We need the outdoor insulator of a 1 kV transformer bushing, 6,000 a year. Its seat is the datum: it rests there on a gasket, 104 mm outside, 69.5 mm bore and 5 mm thick, above a steel cover 6 to 10 mm thick with a 70 mm hole. A live 42 mm stem runs up the axis and must be screened from the edge of that hole by solid insulation. Below the cover another porcelain offers a 73 mm recess, whose floor is 28 mm under the datum when the bushing ships without a cover. At 56 mm above the datum a 79 mm gasket and a live metal washer press down with 20 kN. Rain and dirt call for 60 mm of creepage over the surface.

A plain cone between the two gaskets would have only about 57 mm of surface, so I add one shed. It is 104 mm across over a neck of 84 mm, which brings the path to about 71 mm with its edges rounded, and in slanting rain the shed's underside and the top of the neck stay dry, though the rest of the neck and the foot get wet.

Below the seat a 67 mm spigot reaches down 25 mm, past the thickest cover and into the recess, still 3 mm off its floor. With a 45 mm bore it puts 11 mm of porcelain between stem and steel. Firing may shift sizes by 3%, and the largest spigot, 69 mm, still enters the hole.

The foot flares to 104 mm to cover the gasket, and the 82 mm crown carries the upper one. The neck is undercut, so the piece is turned from a clay blank, then dried, glazed and fired, and its seats are ground.

The model, in CadQuery:

```python
"""Upper porcelain. stock: what is ground off each seat after firing."""

import cadquery as cq

BODY_D = 104
PORCELAIN_BORE = 45
FIRED_PLAY = 3
FIRED_R = 1.5
TANK_HOLE = 70
SPIGOT_H = 25
SPIGOT_D = TANK_HOLE - FIRED_PLAY
UPPER_H, CROWN_D = 56, 82
RIM_H, LEDGE_Z, CONE_D = 12.5, 14, 97
NECK_D, NECK_Z, SHED_Z = 84, 40.5, 45


def turned(*corners):
    """A body of revolution about z, from corners (r, z, radius)."""
    points = [corner[:2] for corner in corners]
    section = cq.Sketch().polygon(points + points[:1])
    for r, z, radius in corners:
        nearest = cq.selectors.NearestToPointSelector((r, z, 0))
        section = section.vertices(nearest).fillet(radius).reset()
    return cq.Workplane("XZ").placeSketch(section).revolve(360, (0, 0, 0), (0, 1, 0))


stock = 0

r, bore, spigot, top = BODY_D / 2, PORCELAIN_BORE / 2, SPIGOT_D / 2, UPPER_H + stock

result = turned((bore, -SPIGOT_H, FIRED_R), (spigot, -SPIGOT_H, FIRED_R), (spigot, -stock, 1),
                (r, -stock, 2), (r, RIM_H, 3), (CONE_D / 2, LEDGE_Z, 2), (NECK_D / 2, NECK_Z, 3),
                (r, NECK_Z, 3), (r, SHED_Z, 3), (CROWN_D / 2, top, 2), (bore, top, FIRED_R))
```
